This rod pulls a spring pack shut to balance a robot's arm. At its inner end a disc bears on it, with a pocket 45.5 mm wide and 4 mm deep and a 20 mm web with a 21 mm hole. At its outer end, 530 mm away, the flat face of a forged eye bears on it, with an M20 thread 34 mm deep. In between, the rod slides through two greased bronze bushes of 45.07 mm bore and a rubber wiper. The stroke is about 175 mm, and at its inner end the eye's face stays 25 mm outside the wiper. The pull swings between 18 and 30.7 kN with every move of the arm. Dust settles on the exposed length. One per robot, 3,000 a year.

The surface is the hard part, and it can be bought: ground, hardened shafting of 45 mm, sawn, then faced square to 530 mm. Hard chrome, 0.015 mm thick, protects the length that dust and damp reach. It brings the rod to 45.03 mm and leaves 0.04 mm of play in the bushes.

Both ends are plain faces with an M20 thread, 30 mm deep outside and 33 mm inside. Disc and eye are drawn up hard against these faces by a screw and a stud, so the changing pull hardly changes the stress in the threads.

Tightening needs a grip that does not mark the running surface. Two flats, 41 mm across, are milled on the outer 18 mm, a length that never comes back as far as the wiper. Flats and thread leave about 1,230 mm² there, and 30,700 / 1,230 = 25 MPa.

The outer end goes in through the bushes and the wiper, whose free lip is 44.4 mm wide. A sharp 45 mm end would score the bronze and cut the rubber, so a 1 mm chamfer narrows it to 43 mm. The inner end has the same chamfer, and enters the disc's pocket easily. The side and end edges of the flats are broken by 0.5 mm. At its inner end each flat would leave a square step of 2 mm to catch the lip, so it slopes up there at 45°. The slope ends 20 mm from the eye's face, and so stays 5 mm outside the wiper.

The part in FreeCAD (millimetres):

```python
"""Balancer rod."""

import FreeCAD as App
import Part
from FreeCAD import Vector

pitches = {20: 2.5}
tap_drills = {20: 17.5}

rod_d = 45
rod_length = 530
rod_ends = [(rod_length, -1, 20, 30), (0, 1, 20, 33)]  # (z, direction into the rod, thread, depth)
rod_lead, flat_break = 1, 0.5  # the chamfer on both ends; the broken edges of the flats
# (angle, distance from the axis) of two spanner flats, 41 across, and of the narrow facets that break their long edges
rod_flats = [(side + tilt, x) for side in (0, 180) for tilt, x in ((0, 20.5), (12, 21.87), (-12, 21.87))]


def tapped(z, way, d, depth):
    """A threaded bore, its deeper tap drill and the drill's point."""
    drill = tap_drills[d]
    drill_depth = depth + 1.6 * pitches[d]
    axis = Vector(0, 0, way)
    thread = Part.makeCylinder(d / 2, depth, Vector(0, 0, z), axis)
    core = Part.makeCylinder(drill / 2, drill_depth, Vector(0, 0, z), axis)
    point = Part.makeCone(drill / 2, 0, 0.3 * drill, Vector(0, 0, z + way * drill_depth), axis)
    return [thread, core, point]


def make_balancer_rod():
    r, end = rod_d / 2, rod_length - flat_break
    part = Part.makeCylinder(r, rod_length)
    part = part.makeChamfer(rod_lead, [e for e in part.Edges if isinstance(e.Curve, Part.Circle)])
    for z, way, d, depth in rod_ends:
        for tool in tapped(z, way, d, depth):
            part = part.cut(tool)
    for angle, x in rod_flats:
        # Each is 18 long, slopes up at 45 degrees at its inner end, and has its outer edge broken
        cut = [(x, rod_length - 18), (x, end), (x - 1, end + 1), (x + 6, end + 1), (x + 6, rod_length - 24)]
        points = [Vector(px, -22, pz) for px, pz in cut]
        tool = Part.Face(Part.makePolygon(points + points[:1])).extrude(Vector(0, 44, 0))
        tool.rotate(Vector(0, 0, 0), Vector(0, 0, 1), angle)
        part = part.cut(tool)
    return part.removeSplitter()


result = make_balancer_rod()
Part.show(result)
```
